- Where a drone's arm leaves its body, this part keeps rain and dust out.
- Arm: a fixed round tube, 40 mm outside, passing through the wall.
- Wall: 2.8 mm thick, with a 44 mm round hole on the tube's axis. The wall leans 1.5° from square.
- The tube is clamped inside the body; this part carries no flight load, only vibration.
- It goes into the wall first, from outside; the tube is then pushed in through it.
- Outside the wall the tube is free for more than 100 mm.
- Sun, rain, dust, -10 to 40 °C; the body is to reach IP65.
- 6,000 a year.

The gap to close is a ring 2 mm wide, between a 40 mm tube and a 44 mm hole. EPDM stands sun and rain, and moulding gives the whole ring in one shot.

The neck is 2.6 mm thick, from a 39.1 mm bore to 44.3 mm outside. In the 2 mm gap it is squeezed by 0.6 mm, so it presses on tube and hole alike. It is 4.5 mm long, enough to pass through the 2.8 mm wall.

Outside, a 49 mm flange overlaps the hole by 2.5 mm all round and stops the collar from going through. It runs 11 mm along the tube, which lengthens the sealed path. Rubber also follows the wall's 1.5° lean, which a rigid ring would not.

Both ends of the bore open out by 0.8 mm, so the tube enters without rolling the lip. The neck's tip is chamfered for the hole.

CAD program (build123d, mm):

```python
"""Arm collar."""

from build123d import *

TUBE_D = 40
TUBE_R = TUBE_D / 2
ARM_HOLE = 44
COLLAR_D = 49
COLLAR_LENGTH = 11
COLLAR_NECK = 4.5
ADD = Mode.ADD


def outline(points, plane=Plane.XY, corner=0):
    """A polygon with rounded corners, as a sketch."""
    turn = sum(a[0] * b[1] - a[1] * b[0] for a, b in zip(points, points[1:] + points[:1]))
    with BuildSketch(plane) as sketch:
        Polygon(*(points if turn > 0 else points[::-1]), align=None)
        if corner:
            fillet(sketch.vertices(), corner)
    return sketch.sketch


def lathe(profile, axis=Axis.Z, mode=ADD):
    """Revolves a profile of (radius, height) points about Z, or of (x, radius) points about X."""
    revolve(outline(profile, Plane.XZ), axis, mode=mode)


inner, neck, outer = TUBE_R - 0.45, ARM_HOLE / 2 + 0.15, COLLAR_D / 2
with BuildPart() as collar:
    lathe([(inner + 0.8, -COLLAR_NECK), (neck - 0.7, -COLLAR_NECK), (neck, 1 - COLLAR_NECK), (neck, 0), (outer, 0), (outer - 0.3, COLLAR_LENGTH - 1),
           (outer - 1.3, COLLAR_LENGTH), (inner + 0.8, COLLAR_LENGTH), (inner, COLLAR_LENGTH - 1), (inner, 1 - COLLAR_NECK)])

result = collar.part
```
